At the mouth of a robot's marker holder a soft ring centres the marker's 12 mm barrel, and something must keep that ring in for good. The holder is of acetal; its bore is 17.6 mm wide, flares over the last 0.3 mm, and narrows very slightly downward. The soft ring's top lies 1.7 mm below the holder's rim. Its jaws are slit out to 14 mm across and bend up when a marker is drawn out. Children push markers in by hand, often off centre, with up to 30 N. One is needed for each robot, 50,000 a year.

A plain ring closes the bore above the soft one. It is moulded in acetal like the holder, so that the two can be welded; a snap fit would need an undercut in a thin wall.

It is 1.7 mm high and ends flush with the rim. Below a melt ridge at the top its outside is 17.44 mm, 0.16 mm under the bore, with the same slight taper, so it drops in and sits straight.

Without the ridge it could not be welded: it would stand 0.08 mm clear of the bore all round and rest only on the soft ring, so nothing would melt. The ridge runs round the outside of the top edge, 0.5 mm high and 18 mm across, with a square underside. It lands in the bore's flare, which is 18.1 mm wide at the rim, and at first holds the ring about 0.4 mm proud. It overlaps the bore by 0.2 mm all round, and melts into the wall as the ring is pressed home. The welding nest must back the holder's thin wall from outside, so that it melts and doesn't spread.

The hole is 14 mm wide. That leaves the barrel 1 mm all round and lets the jaws bend up freely, while the ring still covers the soft ring's solid edge.

A 45° cone, 0.8 mm deep, opens the mouth to 15.6 mm. A barrel that comes in up to 1.8 mm off centre slides inward on it. Outside the cone a flat 1.2 mm wide, ridge included, is left for the welding tool to press on; a marker that lands there stops until it is moved inward.

The part in CadQuery (millimetres):

```python
"""Marker cap. Keeps the soft ring, here called the collar, in the holder. Its underside lies on z = 0 and its mouth faces up; the holder's rim is at z = 1.7."""

import math
import cadquery as cq

DRAFT = 0.6
DECK_Z = 31.5
LASH = 0.5
SLIDE_TOP = DECK_Z - LASH
PEN_NOSE = 22
PEN_LIFT = 3.8
HOLDER_BORE = 17.6
COLLAR_Z = PEN_LIFT + PEN_NOSE + 0.5
COLLAR_H = 3
CAP_Z, CAP_BORE = COLLAR_Z + COLLAR_H, 14
MELT_D, MELT_H = 18, 0.5  # melt ridge; its square underside lands in the flare of the holder's bore


def lean(height):
    """How far a drafted wall leans over a height."""
    return abs(height) * math.tan(math.radians(DRAFT))


bore = CAP_BORE
low = CAP_Z
high = SLIDE_TOP

height, outer = high - low, HOLDER_BORE / 2 - 0.08 - lean(SLIDE_TOP - high)
ring = (
    cq.Workplane("XZ")
    .polyline([
        (bore / 2 - lean(height), 0),
        (outer - lean(height), 0),
        (outer - lean(MELT_H), height - MELT_H),
        (MELT_D / 2 - lean(MELT_H), height - MELT_H),
        (MELT_D / 2, height),
        (bore / 2 + 0.8, height),
        (bore / 2, height - 0.8),
    ])
    .close()
    .revolve(360, (0, 0, 0), (0, 1, 0))
)

result = ring
```
